Holds the tilting hand of a 25 kg robot arm and both motors that drive it. From the wrist centre, x is forward and y runs along the tilt axis (mm).

- Collar at x −197: spigot Ø118 x 3; eight M5 threads at 65 radius, 57° and 70° above and below level; 5 mm dowel 66.5 above centre.
- Hand, 100 wide with its Ø107 reducer; tilts ±115°. The reducer seats at y −54: spigot Ø56 x 5, eight M4 threads on Ø98.
- Far side: bearing 70 x 90 x 10, outer face at y 64; seal 70 x 80 x 4 inside it.
- Motors along y, 60 square, 102 long: flanges at y −57 (x −89.9) and y 57 (x −152.5), on plates with M4 screws at x ±8, z ±37 from each motor. Belts run outside, under covers.
- Peak torque: 281 N m at the collar, 137 at the hand.
- IP67; 400 a year.

A fork with a closed motor room behind it is a shape for a core, and 400 a year pays for the pattern. I sand-cast it in A356, as weight here loads every joint behind.

The body is 128 mm wide and 118 high, and 144 high at its rear flange. The motors lie side by side from opposite faces, 2.6 mm apart, in a room 94 by 88 mm. Each goes in through its own window, and its plate sits in a pocket 7 mm deep.

The fork is 102 mm wide. The hand enters from the front with 1 mm clear on each side, then slides 6 mm onto its spigot; bevels in both cheeks guide it. The near cheek is 10 mm thick. The far one is 16, to hold bearing and seal. The wall between fork and motors narrows to a nose, so that the hand can tilt back past it.

Flutes along top and bottom give a key access to the eight collar screws. At 7 kN each and a friction of 0.15 these carry 8 × 7 kN × 0.15 × 65 mm = 546 N m.

The model, in CadQuery:

```python
"""Wrist housing."""

import math
import cadquery as cq


def polar(r, angle):
    return r * math.cos(math.radians(angle)), r * math.sin(math.radians(angle))


def ring(d, count, start=0):
    return [polar(d / 2, start + k * 360 / count) for k in range(count)]


def both_u(points):
    return [(s * u, v) for u, v in points for s in (1, -1)]


def both_v(points):
    return [(u, s * v) for u, v in points for s in (1, -1)]


def mirrored(half):
    """A closed outline from its half above the first axis."""
    return [*half, *[(u, -v) for u, v in half[::-1] if v]]


def on_x(x, points):
    return [(x, u, v) for u, v in points]


def on_y(y, points, x=0):
    return [(x + u, y, v) for u, v in points]


X = cq.Vector(1, 0, 0)
Y = cq.Vector(0, 1, 0)

PITCH = {4: 0.7}
CLEAR = {4: 4.5, 5: 5.5}
BEARINGS = {"6814": (70, 90, 10)}
LEAD_IN, FIT, DRILL_POINT = 0.5, 0.04, 140
THIN_SEAT = BEARINGS["6814"][1] - 0.02
SLIP = 0.02
MARK_W = 4  # at an axis' zero its two slots line up and take a flat gauge
J5_X = 853
J5_WAVE = {"name": "flat strain wave reducer 25, ratio 80, 63 N m", "spigot": 56, "holes": ring(98, 8)}
J5_CENTRES = 89.9
J6_CENTRES = 152.5
END_X = 606
COLLAR_X = (END_X + 2, 656)
COLLAR_SPIGOT = (118, 3)
WRIST_SCREWS = both_u(both_v([polar(65, 70), polar(65, 57)]))
WRIST_PIN = (0, 66.5)
WRIST_REAR, WRIST_FLANGE_R, WRIST_FLANGE_T = COLLAR_X[1] - J5_X, 72, 12
WRIST_R, WRIST_HALF, WRIST_EDGE, FORK_Y = 59, 64, (7, 3), (-54, 48)
NOSE = [(-54.5, 30), (-61, 36), (-79, 38), (-91, WRIST_R + 2)]
WRIST_ROOM, WRIST_ROOM_NOSE = (47, 44, 18), [(-58.7, 26), (-63, 31.5), (-82, 33.5), (-90, 44)]
FLUTE_Y, FLUTE_Z = (14, 44), 49.5
WRIST_MOTOR_Y, MOTOR_WINDOW = 57, (64, 63, 5)
WRIST_PLATE_EARS = both_u(both_v([(8, 37)]))
NEAR_COVER_SCREWS = both_v([(-97, 46), (8, 36)]) + [(-186.5, 0)]
FAR_COVER_SCREWS = both_v([(-175, 38), (-112, 46), (-48, 48.5), (25, 43.3)])
J5_SUNK = 5.5
TRUNNION_SEAL = (70, 80, 4)
FORK_LEAD = 2
TRUNNION_SEAL_Y = FORK_Y[1] + 1.5  # the shoulder that the seal stops on


def turned(profile, places, way):
    """Revolves a half section (radius, height) about the way axis at each of the places."""
    one = cq.Workplane("XZ").polyline(profile).close().revolve(360, (0, 0), (0, 1)).val()
    shapes = [one.moved(cq.Plane(at, normal=way).location) for at in places]
    return cq.Workplane(obj=cq.Compound.makeCompound(shapes))


def holes(at, way, d, depth, kind="through"):
    """Like holes: their mouths, the side they are entered from, and their kind (through, flat, ream, tap)."""
    if kind == "tap":
        core, deep = round(d - PITCH[d] + 0.01, 1), depth + 3 * PITCH[d]
    elif kind == "ream":
        core, deep = round(d - 0.2, 1), depth + 1
    else:
        return turned([(0, 0), (d / 2, 0), (d / 2, -depth), (0, -depth)], at, way)
    point = core / 2 / math.tan(math.radians(DRILL_POINT / 2))
    profile = [(0, 0), (d / 2, 0), (d / 2, -depth), (core / 2, -depth), (core / 2, -deep), (0, -deep - point)]
    return turned(profile, at, way)


def seat(at, way, steps, eased=()):
    """A stepped round bore: (diameter, depth) from the mouth inward. The mouth has a lead-in, and so have the steps in eased."""
    profile, top = [(0, 0)], 0
    for k, (d, depth) in enumerate(steps):
        if k in (0, *eased):
            profile += [(d / 2 + LEAD_IN, -top), (d / 2, -top - LEAD_IN)]
        else:
            profile += [(d / 2, -top)]
        profile += [(d / 2, -depth)]
        top = depth
    return turned(profile + [(0, -top)], [at], way)


def wrist_body():
    edge = [
        (-WRIST_HALF, WRIST_R - WRIST_EDGE[1]),
        (-WRIST_HALF + WRIST_EDGE[0], WRIST_R),
        (WRIST_HALF - WRIST_EDGE[0], WRIST_R),
        (WRIST_HALF, WRIST_R - WRIST_EDGE[1]),
    ]
    front = (
        cq.Workplane("YZ")
        .polyline([(-WRIST_HALF, 0), *edge, (WRIST_HALF, 0)]).close()
        .revolve(180, (0, 0), (1, 0))
    )
    flutes = (
        cq.Workplane("YZ", origin=(NOSE[2][0], 0, 0))
        .polyline([
            (FLUTE_Y[0] + 1, FLUTE_Z),
            (FLUTE_Y[1] - 1, FLUTE_Z),
            (FLUTE_Y[1] + 3, WRIST_R + 1),
            (FLUTE_Y[0] - 3, WRIST_R + 1),
        ]).close()
        .extrude(WRIST_REAR - NOSE[2][0])
        .edges("|X and <Z").fillet(2)
        .mirror("XZ", union=True)
        .mirror("XY", union=True)
    )
    gussets = (
        cq.Workplane("XY", origin=(0, 0, WRIST_R - 2))
        .polyline(mirrored([(WRIST_REAR + 6, 8), (WRIST_REAR + 85, 8)])).close()
        .workplane(offset=WRIST_FLANGE_R - WRIST_R)
        .polyline(mirrored([(WRIST_REAR + 6, 6), (WRIST_REAR + 14, 6)])).close()
        .loft(ruled=True)
        .mirror("XY", union=True)
    )
    rim_x = WRIST_REAR + WRIST_FLANGE_T + 1
    flange = (
        cq.Workplane("XY")
        .polyline([
            (WRIST_REAR, 0),
            (WRIST_REAR, WRIST_FLANGE_R),
            (rim_x, WRIST_FLANGE_R),
            (rim_x + 3, 40),
            (rim_x + 3, 0),
        ]).close()
        .revolve(360, (0, 0), (1, 0))
        .edges(cq.selectors.NearestToPointSelector((rim_x, 0, 0))).fillet(3)
    )
    return (
        cq.Workplane("YZ")
        .polyline(mirrored(edge)).close()
        .extrude(WRIST_REAR + 4)
        .union(front)
        .cut(flutes)
        .union(gussets)
        .union(flange)
        .intersect(cq.Workplane("XY").box(600, 2 * WRIST_HALF, 200))
    )


def wrist_room():
    half, high, radius = WRIST_ROOM
    nose = [*WRIST_ROOM_NOSE[:-1], (WRIST_ROOM_NOSE[-1][0] - 1, high + 1), (WRIST_REAR - 2, high + 1)]
    return (
        cq.Workplane("YZ", origin=(WRIST_REAR - 1, 0, 0))
        .rect(2 * half, 2 * high)
        .extrude(-WRIST_REAR)
        .edges("|X").fillet(radius)
        .intersect(cq.Workplane("XZ").polyline(mirrored(nose)).close().extrude(half + 1, both=True))
    )


def wrist_plate_room():
    half = [(32, 31.5), (17, 31.5), (17, 42.5), (-17, 42.5), (-17, 31.5), (-32, 31.5)]
    return (
        cq.Workplane("XZ")
        .polyline(mirrored(half)).close()
        .extrude(WRIST_HALF - WRIST_MOTOR_Y, both=True)
        .edges("|Y and (<X or >X or <Z or >Z)").fillet(5)
        .edges("|Y").edges(cq.selectors.BoxSelector((-20, -8, -35), (20, 8, 35))).fillet(3)
    )


def screw_pockets():
    """Where the rear flange is faced for its screws."""
    y = sum(FLUTE_Y) / 2
    return (
        cq.Workplane("XY", origin=(WRIST_REAR + WRIST_FLANGE_T + 6, 0, FLUTE_Z))
        .pushPoints([(0, y), (0, -y)])
        .rect(12, FLUTE_Y[1] - FLUTE_Y[0])
        .extrude(30)
        .edges("|Z").fillet(3.5)
        .mirror("XY", union=True)
    )


def fork_lead(y, way):
    """The bevel inside the front of a cheek."""
    return (
        cq.Workplane("YZ")
        .polyline([
            (y - way * (FORK_LEAD + 1), WRIST_R + 1),
            (y, WRIST_R + 1),
            (y, WRIST_R - FORK_LEAD),
        ]).close()
        .revolve(180, (0, 0), (1, 0))
    )


fork = (
    cq.Workplane("XZ", origin=(0, FORK_Y[1], 0))
    .polyline(mirrored([*NOSE, (NOSE[-1][0], 90), (90, 90)])).close()
    .extrude(FORK_Y[1] - FORK_Y[0])
)

wrist = wrist_body().cut(wrist_room()).cut(fork)
for y, way in zip(FORK_Y, (1, -1)):
    wrist = wrist.cut(fork_lead(y, way))

for side, centres in ((-1, J5_CENTRES), (1, J6_CENTRES)):
    width, height, radius = MOTOR_WINDOW
    window = (
        cq.Workplane("XZ", origin=(-centres, side * WRIST_HALF, 0))
        .rect(width, height)
        .extrude(side * (WRIST_HALF - WRIST_ROOM[0] + 4))
        .edges("|Y").fillet(radius)
    )
    wrist = wrist.cut(wrist_plate_room().translate((-centres, side * WRIST_HALF, 0))).cut(window)

wrist = wrist.cut(screw_pockets())

# collar, reducer and bearing seats
wrist = (
    wrist
    .cut(seat((WRIST_REAR, 0, 0), -X, [(COLLAR_SPIGOT[0], COLLAR_SPIGOT[1] + 0.5)]))
    .cut(seat((0, -WRIST_HALF, 0), -Y, [(J5_WAVE["spigot"] + FIT, WRIST_HALF + FORK_Y[0])]))
    .cut(seat((0, WRIST_HALF, 0), Y, [
        (THIN_SEAT, BEARINGS["6814"][2]),
        (TRUNNION_SEAL[1], WRIST_HALF - TRUNNION_SEAL_Y),
        (TRUNNION_SEAL[0] + 4, WRIST_HALF - FORK_Y[1]),
    ], eased=(1,)))
)

# collar screws and pin, reducer screws, motor plates, covers
wrist = (
    wrist
    .cut(holes(on_x(WRIST_REAR, WRIST_SCREWS), -X, CLEAR[5], WRIST_FLANGE_T))
    .cut(holes(on_y(-WRIST_HALF, J5_WAVE["holes"]), -Y, 7.5, J5_SUNK, "flat"))
    .cut(holes(on_y(J5_SUNK - WRIST_HALF, J5_WAVE["holes"]), -Y, CLEAR[4], WRIST_HALF + FORK_Y[0] - J5_SUNK))
    .cut(holes(on_x(WRIST_REAR, [WRIST_PIN]), -X, 5 + SLIP, 6, "ream"))
    .cut(holes(on_y(-WRIST_MOTOR_Y, WRIST_PLATE_EARS, -J5_CENTRES), -Y, 4, 8.5, "tap"))
    .cut(holes(on_y(WRIST_MOTOR_Y, WRIST_PLATE_EARS, -J6_CENTRES), Y, 4, 8.5, "tap"))
    .cut(holes(on_y(-WRIST_HALF, NEAR_COVER_SCREWS), -Y, 4, 8.5, "tap"))
    .cut(holes(on_y(WRIST_HALF, FAR_COVER_SCREWS), Y, 4, 8.5, "tap"))
)

# zero slot
mark_length = 5
mark = (
    cq.Workplane("XZ", origin=(WRIST_R - 2 + mark_length / 2, -WRIST_HALF, 0))
    .slot2D(mark_length + MARK_W, MARK_W)
    .extrude(-(WRIST_HALF + FORK_Y[0] + 0.5))
)
wrist = wrist.cut(mark)

result = wrist
```
